- Fixes the small counter hand of a dial indicator to its arbor.
- Hand: aluminium, 0.2 mm thick, 1.5 mm hole, 2.2 mm across at the centre. Its rear face is the datum.
- Arbor: hardened steel, tapering 1:50 towards the front, 0.662 mm across at the datum and ending 0.4 mm in front of it.
- A fixed dial lies 0.6 mm behind the datum. The main hand sweeps 0.9 mm in front.
- It goes on after the dial is in place, from the front, by a straight push of about 15 N, and at any angle, so that the hand can be set to zero.
- It must not turn on the arbor in use, and the hand must not turn on it.
- Seen through the crystal, beside a black hand.
- 10,000 a year.

Setting at any angle by a plain push calls for a matching taper. At 1:50 the flanks lean only 0.6 degree, so the hub stays where it is pushed. The bore is sized to go 0.02 mm past first contact. That is just 0.0004 mm of interference, so the grip needs testing. The taper also sets how deep the hub sits: each 0.001 mm on the diameter of bore or arbor moves it 0.05 mm. A bore 0.004 mm too wide lets it down onto the dial, and one 0.006 mm too narrow holds it up against the main hand. Both tapers are therefore gauged, and paired so that the hub seats within 0.1 mm of its place. The hubs are sorted in steps of 0.001 mm on the diameter, and the arbor's designer is asked to have the arbors sorted likewise. Within a pair of steps the depth varies by 0.05 mm either way, which leaves as much again for the gauging.

Height is short. The head is 0.4 mm thick and 2.2 across, with a rounded edge, and leaves 0.3 mm under the main hand. Behind the datum the hub reaches 0.4 mm, 0.2 mm clear of the dial. That still gives 0.8 mm of contact on the arbor.

The hand is held by staking: a 1.4 mm pipe passes through it, and its end is spread into a 2.2 mm bead. This needs a ductile metal, so the hub is brass C260, turned from bar and painted black to match the hand. The program shows the hub as staked. The bead holds 1.4 mm³ of brass. A pipe turned only to its staked length of 0.6 mm would have 0.5 mm³ behind the hand, about a third of that, so the pipe is turned 1.4 mm long: 0.2 mm passes through the hand and 1.2 mm is spread. Staking squeezes the bore, so it is reamed to its taper last, after staking and painting.

CAD program (FreeCAD, mm):

```python
"""Short hub, as staked.

z = 0 is the front face of the hand, 0.2 mm in front of the datum, and +z points to the front.
SHORT_Z (the datum) and PLATE_Z are heights above the axis of the indicator's spindle.
"""

import FreeCAD as App
import Part
from FreeCAD import Vector

HAND_T = 0.2
SHORT_Z = 9.2
SHORT_BOSS = 2.2
HUB_PIPE = 1.4
HUB_HEAD = 0.4
HUB_DOME = 0.3
SHORT_PIPE_L = 0.6  # as staked; it is turned 1.4 long, of which 1.2 is spread into the bead
TAPER, HUB_DRIVE = 1 / 50, 0.02  # the hubs are pushed so far past first contact on their tapers, with about 15 N
BEAD_D, BEAD_T = 2.2, 0.4  # staked up under each hand
SHEET = 1
PLATE_Z = 6.8
JEWEL_BORE = 0.7
PLATE_TOP = PLATE_Z + SHEET
PIVOT_D = JEWEL_BORE - 0.01


def taper_d(z):
    return PIVOT_D - TAPER * (z - PLATE_TOP)


d = SHORT_BOSS
pipe = SHORT_PIPE_L
z = SHORT_Z + HAND_T

head = Part.makeCylinder(d / 2, HUB_HEAD)
head = head.makeFillet(HUB_DOME, [e for e in head.Edges if e.BoundBox.ZMin > HUB_HEAD / 2])
stem = Part.makeCylinder(HUB_PIPE / 2, pipe, Vector(0, 0, -pipe))
bead = Part.makeCylinder(BEAD_D / 2, BEAD_T, Vector(0, 0, -HAND_T - BEAD_T))
bore = Part.makeCone(
    taper_d(z + HUB_DRIVE - pipe) / 2,
    taper_d(z + HUB_DRIVE + HUB_HEAD) / 2,
    pipe + HUB_HEAD,
    Vector(0, 0, -pipe),
)

result = head.fuse(stem).fuse(bead).removeSplitter().cut(bore).removeSplitter()
Part.show(result)
```
